Please design the back and both ends of the guard round a tub drive's belt; 12 a year. Measure from the belt's mid-plane, the base plate's top and the reducer's shaft.

Reducer and motor shafts are 41.3 mm thick and lie 159 above the plate; the reducer's grows to 45 at 36 from the mid-plane. The motor's is 720 from the reducer's, and slides 40 in and 50 out to tension the belt. The sheaves, 268 and 168 across, reach 32 from the mid-plane. The reducer's housing starts at 40, on the side where your part goes. The reducer stands on shims, 4 mm thick for the height given here but anything from 0 to 8 once it is lined up, and it can shift 2 any way on its bolts.

Removable covers close the other side, with their inner face 47 from the mid-plane, and the top, 308 above the plate. They run from 154 behind the reducer's shaft to 872 past it. A 152.4 mm tube round the motor's shaft will be fixed to your outer face, at the middle of the travel.

M8 tapped holes in the plate lie 13 from the mid-plane, on your side, at -125, 360 and 840. Expect oil mist and vibration.

Only 8 mm lie between sheave and reducer, so the back has to be thin and flat there. I make it from one piece of 2 mm S235 sheet, laser-cut and bent, which leaves 3 mm on each side, or 1 mm at the reducer if that is shifted fully toward the belt.

With no room on the reducer's side, everything is bent toward the belt. A foot 36 mm wide beyond its bend lies on the base plate, with three 9 mm holes for the M8 bolts. Both ends are bent the same way and stop 2 mm short of the covers' front. The top edge ends 1 mm under the covers' top, so they come off without moving the back.

The reducer's shaft passes through a 60 mm hole, 7.5 mm clear all round with the shims at 4 mm. The shims can move the shaft 4 mm up or down and the bolts 2 mm sideways, 4.5 mm together, which leaves 3 mm clear at the worst. A 52 mm hole would start with only 3.5 mm, and the shaft could run 1 mm into the sheet. For the motor's shaft I cut a slot 52 high and 142 long: 52 plus the 90 mm of travel. It leaves 5 mm at both ends of the adjustment and stays inside the tube's 144 mm bore.

The model, in CadQuery:

```python
"""Belt guard back. The origin is on the floor under the tub's axis, with x toward the reducer, y toward the motor and z up:
the belt's mid-plane lies at x = -205, the reducer's shaft at y = -160 and the base plate's top at z = 152."""

import math

import cadquery as cq

CLEAR = {4: 4.5, 5: 5.5, 6: 6.6, 8: 9, 10: 11, 12: 13.5, 16: 17.5}
RAIL_Z = 40
RAIL = (200, 100, 5, 12)  # width, height, wall, corner
RAIL_TOP = RAIL_Z + RAIL[1]
BASE_T = 12
BASE_TOP = RAIL_TOP + BASE_T
WORM_Y = -160
MOTOR_Y = 560
BELT_TAKE_UP = (-40, 50)  # the motor slides in to take the belt, and out to tension it
MOTOR_H = 159
DRIVE_Z = BASE_TOP + MOTOR_H
BELT_GUARD_T, BELT_GUARD_X, BELT_GUARD_Y, BELT_GUARD_H, BELT_GUARD_FOOT = 2, (-254, -170), (-314, 199, 712), 310, 36  # x: cover, back; y: end, joint of the covers, end
BACK_SCREWS = [(-192, y) for y in (-285, 200, 680)]
SHAFT_HOLE = 60  # the reducer's 45 mm shaft can move 4.5 in it as it is lined up
SLOT_W = 52  # for the motor's shaft, which only slides along
SLOT_Y = MOTOR_Y + sum(BELT_TAKE_UP) / 2
SLOT_L = BELT_TAKE_UP[1] - BELT_TAKE_UP[0]


def flange(a, b, t, r, length):
    """A flange bent toward -x from the edge a to b, (y, z), of the back sheet (metal to the left).
    length: its flat length, beyond the bend of inner radius r."""
    plane = cq.Plane(
        origin=(BELT_GUARD_X[1] - r, *b),
        xDir=(-1, 0, 0),
        normal=(0, a[0] - b[0], a[1] - b[1]),
    )
    outer, c = r + t, math.sqrt(0.5)
    return (
        cq.Workplane(plane)
        .moveTo(-outer, 0)
        .threePointArc((-outer * c, outer * c), (0, outer))
        .lineTo(length, outer)
        .lineTo(length, r)
        .lineTo(0, r)
        .threePointArc((-r * c, r * c), (-r, 0))
        .close()
        .extrude(math.dist(a, b))
    )


t = BELT_GUARD_T
y0, y1, low, high = BELT_GUARD_Y[0] + 2 * t, BELT_GUARD_Y[2] - 2 * t, BASE_TOP + 2 * t, BASE_TOP + BELT_GUARD_H - t - 1
back = (
    cq.Workplane("YZ", origin=(BELT_GUARD_X[1], 0, 0))
    .moveTo((y0 + y1) / 2, (low + high) / 2)
    .rect(y1 - y0, high - low)
    .moveTo(WORM_Y, DRIVE_Z)
    .circle(SHAFT_HOLE / 2)
    .moveTo(SLOT_Y, DRIVE_Z)
    .slot2D(SLOT_W + SLOT_L, SLOT_W)
    .extrude(t)
)
back = back.union(flange((y0 + 2 * t, low), (y1 - 2 * t, low), t, t, BELT_GUARD_FOOT))
for a, b in (((y1, low + 2 * t), (y1, high)), ((y0, high), (y0, low + 2 * t))):
    back = back.union(flange(a, b, t, t, BELT_GUARD_X[1] - BELT_GUARD_X[0] - 2 * t - 2))
back = back.cut(
    cq.Workplane("XY", origin=(0, 0, BASE_TOP))
    .pushPoints(BACK_SCREWS)
    .circle(CLEAR[8] / 2)
    .extrude(t)
)

result = back
```
